One design of holder is to serve five places along a robot's cable harness, 5,000 a year.

At every place there is an M5 screw in a flat seat. The smallest round seat is 22 mm across; three screws sit at the edge of a lid, which ends as little as 6.5 mm from the screw on the harness's side. Seen from the screw, the harness passes 32 to 38 mm to one side, at heights between 18 and 48 mm above the seat, and at various angles. It is held with cable ties up to 5 mm wide. The key for the screw comes straight from above. At two places a flange, fitted after the holder, turns 10 mm above the seat and over the screw. Allow for a snag of 100 N at the highest tie. Some places are open to welding dust, one is inside the base.

An angle of 3 mm sheet, 16 mm wide, covers all five places. Its foot has a 5.5 mm hole, and the upright's outer face stands 28 mm from the screw, just short of the nearest harness. The inner face is 25 mm away, so the key has free access. Foot and screw head stand 3 + 5 = 8 mm high, 2 mm short of the turning flange.

The upright is 56 mm high, above the highest tie. Two 6 mm eyes at 23 and 41 mm let a tie pass through both, or through one and round the edge, which suits the different heights and angles.

In the worst direction a snag of 100 N acts √(38² + 48²) = 61 mm from the screw. At the foot's hole, its weakest section, that makes 100 x 61 / 15.8 = 386 MPa. S355 yields there at the surface, but a flat section folds only at 1.5 x 355 MPa: a slight set at worst. Laser cutting and one bend need no tool of their own; zinc plating protects it.

The part in FreeCAD (millimetres):

```python
"""Cable bracket."""

import math

import FreeCAD as App
import Part
from FreeCAD import Vector

X, Y, Z = Vector(1, 0, 0), Vector(0, 1, 0), Vector(0, 0, 1)

BRACKET_T, BRACKET_W, BRACKET_FOOT, BRACKET_HEEL, BRACKET_H = 3, 16, 9, 25, 56
BRACKET_EYES = (23, 41)


def folded(foot, heel, height, thickness, radius, y):
    """The section of a bent sheet, in x and z: a foot along x and a leg up from the heel."""
    outer = radius + thickness
    bend = Vector(heel - radius, y, outer)  # the centre of both bend arcs
    diagonal = Vector(math.sqrt(0.5), 0, -math.sqrt(0.5))

    a = Vector(-foot, y, 0)
    b = Vector(bend.x, y, 0)
    c = Vector(heel + thickness, y, bend.z)
    d = Vector(heel + thickness, y, height)
    e = Vector(heel, y, height)
    f = Vector(heel, y, bend.z)
    g = Vector(bend.x, y, thickness)
    h = Vector(-foot, y, thickness)

    edges = [
        Part.LineSegment(a, b).toShape(),
        Part.Arc(b, bend + diagonal * outer, c).toShape(),
        Part.LineSegment(c, d).toShape(),
        Part.LineSegment(d, e).toShape(),
        Part.LineSegment(e, f).toShape(),
        Part.Arc(f, bend + diagonal * radius, g).toShape(),
        Part.LineSegment(g, h).toShape(),
        Part.LineSegment(h, a).toShape(),
    ]
    return Part.Face(Part.Wire(edges))


section = folded(BRACKET_FOOT, BRACKET_HEEL, BRACKET_H, BRACKET_T, BRACKET_T, -BRACKET_W / 2)
bracket = section.extrude(Y * BRACKET_W)

holes = [Part.makeCylinder(5.5 / 2, BRACKET_T, Vector(0, 0, 0), Z)]
holes += [Part.makeCylinder(6 / 2, BRACKET_T, Vector(BRACKET_HEEL, 0, z), X) for z in BRACKET_EYES]
for hole in holes:
    bracket = bracket.cut(hole)

result = bracket
Part.show(result)
```
